Please design the dial of a cabinet humidity switch, turned with a 1 x 5.5 mm screwdriver. Depths are below the cover's front, where it ends flush; angles run anticlockwise from the right.

Its pointer goes clockwise from 343 to 115 degrees. The polycarbonate cover has a 12.9 mm hole. Behind it a collar of 8 mm outer radius fills 43 to 145 degrees, 1.8 to 4 mm deep, and must stop the dial at both ends against 0.5 Nm. With the cover off, a 5.5 mm post, 9.5 mm out at 120 degrees and starting 12 mm deep, stops it 8 degrees later.

The dial turns the cam shaft by its 6.0 mm peg, ribbed to 6.4 mm, 13.7 to 17.7 mm deep. Its flat lies 2.65 mm from the axis, opposite the pointer. A spindle with a 4.5 mm clip, and a 4.3 mm spring under the clip, rises from it to 7 mm deep. Beyond 13.8 mm, stay within 4.6 mm radius. 50,000 a year, 0 to 60 C.

Acetal slides well on the polycarbonate cover, and one moulding, parted under the flange, carries slot, pointer and stops. The head is about 12.2 mm wide, at least 0.3 mm clear of the hole all round, and a 16.5 mm flange keeps it behind the cover.

A lug 30 degrees wide stands on the flange. With the 102 degree collar it leaves 360 - 102 - 30 = 228 degrees, the whole scale. 0.5 Nm at 7.1 mm radius is 70 N on 1.35 x 1.7 mm, or 31 MPa, and the cam shaft is spared that torque. The slot is 2.5 mm deep, so the blade, once its corners have bedded in, presses its flanks with roughly 6 x 500 / (2.5 x 5.5²) = 40 MPa.

An 8.5 mm barrel reaches down to the peg. Its flatted 6.2 mm socket squeezes the ribs and fits only one way round, and the 5.2 mm hollow above clears the clip. Two fins hang to 13.5 mm deep and overlap the post by 1.5 mm.

The model, in OpenSCAD:

```openscad
// Knob. The pointer lies along +x, and z = 0 is the flange's underside, 6 mm below the cover's front.
// Names that end in _Z are heights on a scale that has the cover's front at 34.5.

$fn = 96;

DRAFT = 0.75;
PLAY = 0.2;
COLLAR_D = 16;
DOTS = 7;
DOT_STEP = 38;
DOT_FIRST = 343;
SWEEP = (DOTS - 1) * DOT_STEP;
BOARD_Z = 8.5;
KNOB_D = 12.3;
KNOB_Z = 28.5;
KNOB_TOP_Z = 34.5;
FLANGE_D = 16.5;
FLANGE_T = 1.5;
SLOT_L = 6.6;
SLOT_W = 1.7;
SLOT_DEPTH = 2.5;  // the slot is deep enough for 0.5 N m
MARK_W = 1.2;
MARK_DEPTH = 0.8;
BARREL_D = 8.5;
BARREL_Z = 17.1;
HOLLOW_D = 5.2;  // room for spindle, spring and clip
HOLLOW_Z = 30.6;
SOCKET_D = 6.2;  // flatted seat of the knob
SOCKET_FLAT = 2.7;
SOCKET_Z = 20.8;
LUG_ANGLE = 45;  // lug on the flange that meets the cover's collar at each end of the scale
LUG_SPAN = 30;
LUG_H = 2.2;
FIN_T = 2.5;
FIN_Z = 21;
FIN_LAG = 8;  // the fins meet the stop post so many degrees later, when the cover is off
STOP_R = 9.5;
STOP_ANGLE = 120;
STOP_D = 5.5;
STOP_H = 14;
POINT = 0.2;
eps = 0.01;

function polar(r, angle) = r * [cos(angle), sin(angle)];

// A slice of a disc, under half a turn.
module sector(r, start, end) {
    intersection() {
        circle(r);
        polygon([[0, 0], for (angle = [start, (start + end) / 2, end]) polar(2 * r, angle)]);
    }
}

// A drafted peg, d wide at z = 0, with a short root below it.
module peg(d, h) {
    translate([0, 0, -eps])
        cylinder(h = h + eps, r1 = d / 2 + eps * tan(DRAFT), r2 = d / 2 - h * tan(DRAFT));
}

// A drafted disc with a rounded top edge.
module disc(d, h, r) {
    low = d / 2 + tan(DRAFT);
    high = d / 2 - h * tan(DRAFT);
    rotate_extrude()
        intersection() {
            offset(r) offset(delta = -r)
                polygon([[-low, -1], [low, -1], [high, h], [-high, h]]);
            square([d, h]);
        }
}

top = KNOB_TOP_Z - KNOB_Z;
fin_r = (FLANGE_D - FIN_T) / 2 - PLAY;
meet = FIN_LAG + acos((pow(STOP_R, 2) + pow(fin_r, 2) - pow((STOP_D + FIN_T) / 2, 2)) / (2 * STOP_R * fin_r));
root_t = FIN_T + 2 * (KNOB_Z - BOARD_Z - STOP_H) * tan(DRAFT);

difference() {
    union() {
        disc(FLANGE_D, FLANGE_T, 2 * POINT);
        disc(KNOB_D, top, 2 * POINT);
        translate([0, 0, FLANGE_T - eps])
            linear_extrude(LUG_H + eps)
                sector(COLLAR_D / 2 - PLAY, LUG_ANGLE - LUG_SPAN / 2, LUG_ANGLE + LUG_SPAN / 2);
        mirror([0, 0, 1]) {
            peg(BARREL_D, KNOB_Z - BARREL_Z);
            // a stop fin for each end of the scale
            for (angle = [STOP_ANGLE - DOT_FIRST - meet, STOP_ANGLE - DOT_FIRST + SWEEP + meet])
                rotate(angle)
                    hull()
                        for (x = [0, fin_r])
                            translate([x, 0, 0])
                                peg(root_t, KNOB_Z - FIN_Z);
        }
    }

    // screwdriver slot
    translate([0, 0, top])
        mirror([0, 0, 1])
            hull()
                for (side = [-1, 1])
                    translate([side * (SLOT_L - SLOT_W) / 2, 0, 0])
                        peg(SLOT_W, SLOT_DEPTH);

    // pointer
    translate([0, -MARK_W / 2, top - MARK_DEPTH])
        cube([KNOB_D, MARK_W, MARK_DEPTH + eps]);

    // socket
    translate([0, 0, BARREL_Z - KNOB_Z - eps])
        linear_extrude(SOCKET_Z - BARREL_Z + eps)
            intersection() {
                circle(d = SOCKET_D);
                translate([-SOCKET_FLAT, -SOCKET_D / 2])
                    square(SOCKET_D);
            }

    // hollow
    translate([0, 0, SOCKET_Z - KNOB_Z])
        peg(HOLLOW_D, HOLLOW_Z - SOCKET_Z);
}
```
